This piece joins a stepper motor to a worm gearbox and encloses their coupling. Take z = 0 at the gearbox face, on the worm's axis, with y up.

- Gearbox: an 18 mm bore on the axis and four M3 threads at x ±10.5, y ±7.
- Motor: its face stands at z = 17. It has a 38.1 mm pilot, 1.6 high, and holes for M4 on a 47.14 mm square. It weighs 0.6 kg, is 46 mm long and reacts up to 0.55 N m.
- Coupling: 15 mm in diameter, reaching to z = 10.5. Its motor-side set screw, at z = 7, is tightened from below.
- Control box: its foot rests at y = 28.5 and takes two M3 screws at x ±7, z = 8.5.

Nothing may pass x = -32 or x = +30. The piece works indoors, beside a welding bench. Ten a year.

The flange has to centre two machines on one axis and still let a key reach the coupling. I mill it from 6061, from a blank at least 19 mm thick, as the spigot stands out from the body. That body, 57 x 57 x 17 mm, stays inside the side limits and puts its top face at the box's foot.

A 17.97 mm spigot, 2 mm long, enters the gearbox bore. A 38.15 mm recess, 2 mm deep, takes the motor's pilot, so the screws only clamp.

The four gearbox screws must go in before the motor. I open a 32 mm room from the motor side and leave a 6 mm floor for their heads. A 16 mm bore through floor and spigot clears the coupling by 0.5 mm all round.

The motor's M4 threads are blind, 8 mm deep, outside that room. The two M3 threads for the box, 7 mm deep, also stop short of it. A 4 mm hole from below, at z = 7, admits the key.

The model, in OpenSCAD:

```openscad
// Motor flange.

$fn = 96;

// thread: diameter, pitch, tap drill
M3 = [3, 0.5, 2.5];
M4 = [4, 0.7, 3.3];
M3_CLEAR = 3.4;
EDGE = 0.3;
LEAD_IN = 0.5;
AXIS_Y = 27;
CASE_W = 59;
SEAT_PLAY = 0.03;
COUPLING_ROOM = 18;
COUPLING_L = 20;
COUPLING_AT = 20;
COUPLING_SCREW = 3.5;
KEY_HOLE = 4;  // lets a key reach the coupling's motor-side set screw
FLANGE_S = 57;
FLANGE_T = 17;
FLANGE_ROOM = 32;
FLANGE_FLOOR = 6;
FLANGE_SPIGOT = 2;
FLANGE_BORE = 16;
FLANGE_BOLTS = [for (x = [-10.5, 10.5], y = [-7, 7]) [x, y]];
MOTOR_HOLES = 47.14;
MOTOR_PILOT = 38.1;
MOTOR_PILOT_H = 1.6;
MOTOR_BOLTS = [for (x = [-1, 1], y = [-1, 1]) [x, y] * MOTOR_HOLES / 2];
BOX_Y = -47.5;
BOX_TONGUE_SCREWS = [[-7, 36.5], [7, 36.5]];
eps = 0.01;

// A blind hole with its drill point, down from the origin.
module drilled(d, depth) {
    rotate_extrude()
        polygon([[0, -depth - 0.3 * d], [d / 2, -depth], [d / 2, eps], [0, eps]]);
}

function drill_depth(thread, depth) = depth + 3 * thread[1];

// A blind thread, drilled three pitches deeper.
module tapped(thread, depth) {
    translate([0, 0, -depth])
        cylinder(d = thread[0], h = depth + eps);
    drilled(thread[2], drill_depth(thread, depth));
}

COUPLING_FAR_SCREW = COUPLING_AT + COUPLING_L - COUPLING_SCREW;
MOTOR_TAP = 8;
BOX_TAP = 7;
FLANGE_PILOT = MOTOR_PILOT + 0.05;  // seat of the NEMA 23 pilot
FLANGE_PILOT_H = MOTOR_PILOT_H + 0.4;
FLANGE_BOX_HOLES = [for (p = BOX_TONGUE_SCREWS) [p[0], AXIS_Y - CASE_W / 2 - BOX_Y - p[1]]];

module spigot() {
    r = (COUPLING_ROOM - SEAT_PLAY) / 2;
    rotate_extrude()
        polygon([
            [0, -FLANGE_SPIGOT],
            [r - EDGE, -FLANGE_SPIGOT],
            [r, -FLANGE_SPIGOT + EDGE],
            [r, eps],
            [0, eps]
        ]);
}

// Bore, coupling room and pilot seat with its lead-in.
module bore() {
    rotate_extrude()
        polygon([
            [0, -FLANGE_SPIGOT - eps],
            [FLANGE_BORE / 2, -FLANGE_SPIGOT - eps],
            [FLANGE_BORE / 2, FLANGE_FLOOR],
            [FLANGE_ROOM / 2, FLANGE_FLOOR],
            [FLANGE_ROOM / 2, FLANGE_T - FLANGE_PILOT_H],
            [FLANGE_PILOT / 2, FLANGE_T - FLANGE_PILOT_H],
            [FLANGE_PILOT / 2, FLANGE_T - LEAD_IN],
            [FLANGE_PILOT / 2 + LEAD_IN + eps, FLANGE_T + eps],
            [0, FLANGE_T + eps]
        ]);
}

difference() {
    union() {
        translate([-FLANGE_S / 2, -FLANGE_S / 2, 0])
            cube([FLANGE_S, FLANGE_S, FLANGE_T]);
        spigot();
    }
    bore();
    for (p = FLANGE_BOLTS)
        translate([p[0], p[1], -eps])
            cylinder(d = M3_CLEAR, h = FLANGE_T + 2 * eps);
    for (p = MOTOR_BOLTS)
        translate([p[0], p[1], FLANGE_T])
            tapped(M4, MOTOR_TAP);
    for (p = FLANGE_BOX_HOLES)
        translate([p[0], FLANGE_S / 2, p[1]])
            rotate([-90, 0, 0])
                tapped(M3, BOX_TAP);
    translate([0, 0, COUPLING_FAR_SCREW - CASE_W / 2])
        rotate([90, 0, 0])
            cylinder(d = KEY_HOLE, h = FLANGE_S / 2 + eps);
}
```
